The nose of a 3.6 kg robot vacuum rests on one free-swivelling wheel, 24 mm across and 16 mm wide, on a 3 mm steel axle; this piece carries the wheel and must also lead the edge of a door sill from the robot's underside, 13 mm above the floor, to below the wheel. It turns with a 5 mm steel stem with an 8.5 mm head, inserted from below, and bears upward on a steel washer of 10 × 5.3 mm whose lower face is 30 mm above the floor, inside a round recess of 44 mm. It carries about 7 N, is pushed at sills with up to 15 N and meets grit and hair; 60,000 a year.

A tough, slippery plastic is wanted for the turning face and for sliding over sills, so I choose PA6, injection moulded, with slides for the axle's holes.

The axle sits 9 mm behind the swivel. The wheel then sweeps a radius of 21 mm, 1 mm inside the recess. A plate 37 mm across and 2 mm thick joins two cheeks, which clear the wheel by at least 0.2 mm a side. On top, a land only 7 mm across runs on the washer, which keeps the turning friction at a small radius.

The cheeks reach forward as skids. They start 14 mm up, above the robot's underside, and fall at 35° to 3.5 mm, where the wheel's own rim takes over. With friction of 0.3, lifting 7 N up this slope takes 7 × tan 52° = 9 N, less than the 15 N push.

Bores of 4.92 and 2.92 mm hold the steel pins by a press fit.

The part in CadQuery (millimetres):

```python
"""Caster fork."""

from math import radians, tan
import cadquery as cq

DRAFT = 0.6
WALL = 2.0
NOSE_Z = 13
TIGHT = 0.08
CASTER_R = 12
CASTER_W = 16
TRAIL = 9
DOME_Z = 31
FORK_Z = 26
STEM_D = 5
CASTER_PIN_D = 3
THRUST_WASHER = (10, 5.3, 1)
SKID_Y, SKID_Z, SKID_SLOPE = 14.5, (3.5, NOSE_Z + 1), 35  # the fork's cheeks are skids: they take a sill's edge from the nose and lead it under the wheel

thrust = DOME_Z - THRUST_WASHER[2]
heel = SKID_Y - (SKID_Z[1] - SKID_Z[0]) / tan(radians(SKID_SLOPE))
slope = tan(radians(DRAFT))
bore = (STEM_D - TIGHT) / 2

# the round top, with the stem's bore and its lead-in
top = (
    cq.Workplane("XZ")
    .polyline([
        (bore + 0.25, FORK_Z),
        (37 / 2, FORK_Z),
        (37 / 2, FORK_Z + WALL),
        (10 / 2, FORK_Z + WALL),
        (10 / 2 - (thrust - 0.4 - FORK_Z - WALL) * slope, thrust - 0.4),
        (7 / 2, thrust - 0.4),  # a narrow land under the steel washer
        (7 / 2 - 0.4 * slope, thrust),
        (bore, thrust),
        (bore, FORK_Z + 0.4),
    ])
    .close()
    .revolve(360, (0, 0), (0, 1))
)

# a cheek's side outline, held to a wall that narrows downwards
inner, outer = CASTER_W / 2 + 0.2, CASTER_W / 2 + 3
wall = (
    cq.Workplane("XZ")
    .polyline([(inner, FORK_Z), (outer, FORK_Z), (outer - FORK_Z * slope, 0), (inner + FORK_Z * slope, 0)])
    .close()
    .extrude(20, both=True)
)
cheek = (
    cq.Workplane("YZ")
    .polyline([
        (-TRAIL - 5, FORK_Z),
        (SKID_Y + 0.2, FORK_Z),
        (SKID_Y, SKID_Z[1]),
        (heel, SKID_Z[0]),
        (-TRAIL, SKID_Z[0]),
        (-TRAIL - 4.5, CASTER_R - 3),
    ])
    .close()
    .extrude(20)
    .intersect(wall)
)

pin = (
    cq.Workplane("YZ")
    .center(-TRAIL, CASTER_R)
    .circle((CASTER_PIN_D - TIGHT) / 2)
    .extrude(20, both=True)
)

result = top.union(cheek).union(cheek.mirror("YZ")).cut(pin)
```
